- Lower half of a clamp that carries a glass laser tube. Two share about 2 kg of tube and water.
- Datum: the tube's axis.
- Tube: 50 across, wrapped in rubber tape 2 thick and 16 wide. The tape should be squeezed by about 15%; the glass must touch nothing hard.
- Above: a matching cap that ends 1 above the axis, drawn down by M4 screws 82 apart.
- Below: an earthed steel stand whose top is 80 under the axis. Two M6 studs 32 apart rise from it. On each stud one nut, 5.2 high, locks against the cradle and another sits on the stand.
- The tube must be adjustable 5 up and down.
- The tube runs at up to 25 kV, so earthed metal should stay well away from the glass.
- Cool, possibly damp bay. 600 a year, with no money for a mould.

I choose acetal because it insulates, shrugs off damp and mills quickly. It is cut from 16 mm plate, the width of the tape.

The bore is 50 + 2 x 1.7 = 53.4, which squeezes the 2 mm tape by 15%. The cradle stops 1 below the axis, so the joint stays open and the screws press on rubber before plastic meets plastic. Nothing else stops the screws, so they must be tightened evenly, and only until the joint is 2 open on both sides, checked with a 2 mm strip. Closed right up, the joint would crush the tape to 0.7 over and under the tube, and the glass could crack.

Its height is limited from below. From 80, the two nuts take 10.4 and the downward adjustment 5, which leaves 64.6. I make the foot 62 under the axis. The top is 96 wide for the cap's screws, and the sides taper to 60 at the foot, where only the studs need room.

Threads are blind: M4, 11 deep, and M6, 14 deep. The M6 studs end about 25 from the bore, so the earthed steel stays well away from the glass. Each cradle carries only about 10 N, which rests on the studs' nuts. The M4 threads hold the squeezed tape: at 15%, rubber of about 3 MPa pushes back with 0.45 MPa over 50 x 16, or 360 N, which is 180 N a screw. Over 8 of thread that is about 2 MPa in shear. Even several times as much, where the tape can't spread, is well within acetal's strength, so threads in plastic will do.

The model, in build123d:

```python
"""Tube cradle."""

from build123d import *

PITCH = {3: 0.5, 4: 0.7, 5: 0.8, 6: 1, 8: 1.25, 12: 1.75}  # ISO 261 coarse threads
TAP_DEPTH = {3: 6, 4: 11, 5: 10, 6: 14}
LASER_D = 50
LINER = 2
CRADLE_BORE = LASER_D + 2 * 0.85 * LINER  # squeezes the liner by 15%
CRADLE_W = 96
CRADLE_T = 16
CRADLE_SCREWS = 82
CRADLE_H = 62
JACK_STUDS = 32
DOWN = (Align.CENTER, Align.CENTER, Align.MAX)


def seat(origin, z, x=None):
    """A place whose z points along z."""
    return Plane(origin, x_dir=x or ((0, 1, 0) if z[0] else (1, 0, 0)), z_dir=z).location


def grid(dx, dy, at=(0, 0)):
    """The corners of a rectangle, or a pair of points if one side is 0."""
    return sorted({(at[0] + i * dx / 2, at[1] + j * dy / 2) for i in (-1, 1) for j in (-1, 1)})


def drill(d, points, on=Location(), depth=None, tip=False):
    """Holes into the face `on` of the part being built: through, or so deep."""
    with Locations(*[on * Pos(*p) for p in points]):
        if depth is None:
            Hole(d / 2)
        else:
            Cylinder(d / 2, depth, align=DOWN, mode=Mode.SUBTRACT)
        if tip:
            with Locations((0, 0, -depth)):
                Cone(0, d / 2, 0.3 * d, align=DOWN, mode=Mode.SUBTRACT)


def tap_blind(d, points, on):
    """Blind threads, their core holes three pitches deeper."""
    drill(d - PITCH[d], points, on, TAP_DEPTH[d] + 3 * PITCH[d], tip=True)
    drill(d, points, on, TAP_DEPTH[d])


def outline(points, radii=()):
    """A polygon, with a radius at each corner that has one."""
    turn = sum(a[0] * b[1] - a[1] * b[0] for a, b in zip(points, [*points[1:], points[0]]))
    with BuildSketch() as shape:
        Polygon(*(points if turn > 0 else points[::-1]), align=None)
        for point, radius in zip(points, radii):
            if radius:
                fillet(shape.vertices().sort_by_distance((*point, 0))[0], radius)
    return shape.sketch


CRADLE_TAPPED = [(4, grid(CRADLE_SCREWS, 0), seat((0, -1, 0), (0, 1, 0))), (6, grid(JACK_STUDS, 0), seat((0, -CRADLE_H, 0), (0, -1, 0)))]

half = CRADLE_W / 2
with BuildPart() as cradle:
    extrude(outline([(-30, -CRADLE_H), (30, -CRADLE_H), (half, -24), (half, -1), (-half, -1), (-half, -24)]), amount=CRADLE_T / 2, both=True)
    drill(CRADLE_BORE, [(0, 0)])
    for row in CRADLE_TAPPED:
        tap_blind(*row)

result = cradle.part
```
